The tiller of a walk-behind lifter has two upright 6 mm side plates, 68 mm apart inside. This part joins them along the top and roofs the cable between them. Measured from the steering axis and up from the plates' foot, their top edges run level at 68 mm, bend at (170, 68) with radius 100, climb to (325, 320), bend back with radius 240, and end level at 528 mm. A solid block fills the space up to 36 mm from the axis. The tiller head's neck fills it from 463 mm on, up to a height of 306 mm. The user may push sideways with 300 N, 724 mm from the axis. Outdoor use; 100 a year.

Pushed sideways, two separate 6 mm plates would bend as thin leaves. Joined, they work as the flanges of one beam 74 mm deep, and the joint carries only 300 / 74 = 4 N per millimetre of length. A 3 mm strip does that easily and still rolls by hand.

It is cut from S235 as a plain blank 68 mm wide and about 597 mm long, then rolled to two bends of 58°. Inner radii of 105 and 232 mm keep it parallel to the plates' edges. Its top lies about 5.5 mm below them, which leaves an inside corner for stitch welds and no sharp seam under the hand.

The strip starts against the block at 36 mm and stops 2 mm short of the plates' ends. Its underside passes the head's neck with 5.5 mm to spare.

The part in CadQuery (millimetres):

```python
"""Tiller strip. X runs along the tiller, with the steering axis at X = 1317; Y is up, with the plates' foot at Y = 770; Z runs across."""

import math
import cadquery as cq

WHEELBASE = 1317
TILLER_HALF = 34

thickness = 3
start, end = WHEELBASE + 36, 1843
low, high = 831, 1083  # middle line of the two level runs
low_inner, high_inner = 105, 232  # inner bend radii
low_outer, high_outer = low_inner + thickness, high_inner + thickness

# Both bends turn through the slope of the middle run
slope = math.atan2(high - low, 1646 - 1491)
s, c = math.sin(slope), math.cos(slope)

# Bend centres
low_x = 1491 - (low_inner + thickness / 2) * math.tan(slope / 2)
low_y = low + low_inner + thickness / 2
high_x = 1646 + (high_inner + thickness / 2) * math.tan(slope / 2)
high_y = high - high_inner - thickness / 2

strip = (
    cq.Workplane("XY")
    # underside
    .moveTo(start, low - thickness / 2)
    .lineTo(low_x, low - thickness / 2)
    .tangentArcPoint((low_x + low_outer * s, low_y - low_outer * c), relative=False)
    .lineTo(high_x - high_inner * s, high_y + high_inner * c)
    .tangentArcPoint((high_x, high - thickness / 2), relative=False)
    .lineTo(end, high - thickness / 2)
    # upper side
    .lineTo(end, high + thickness / 2)
    .lineTo(high_x, high + thickness / 2)
    .tangentArcPoint((high_x - high_outer * s, high_y + high_outer * c), relative=False)
    .lineTo(low_x + low_inner * s, low_y - low_inner * c)
    .tangentArcPoint((low_x, low + thickness / 2), relative=False)
    .lineTo(start, low + thickness / 2)
    .close()
    .extrude(TILLER_HALF, both=True)
)

result = strip
```
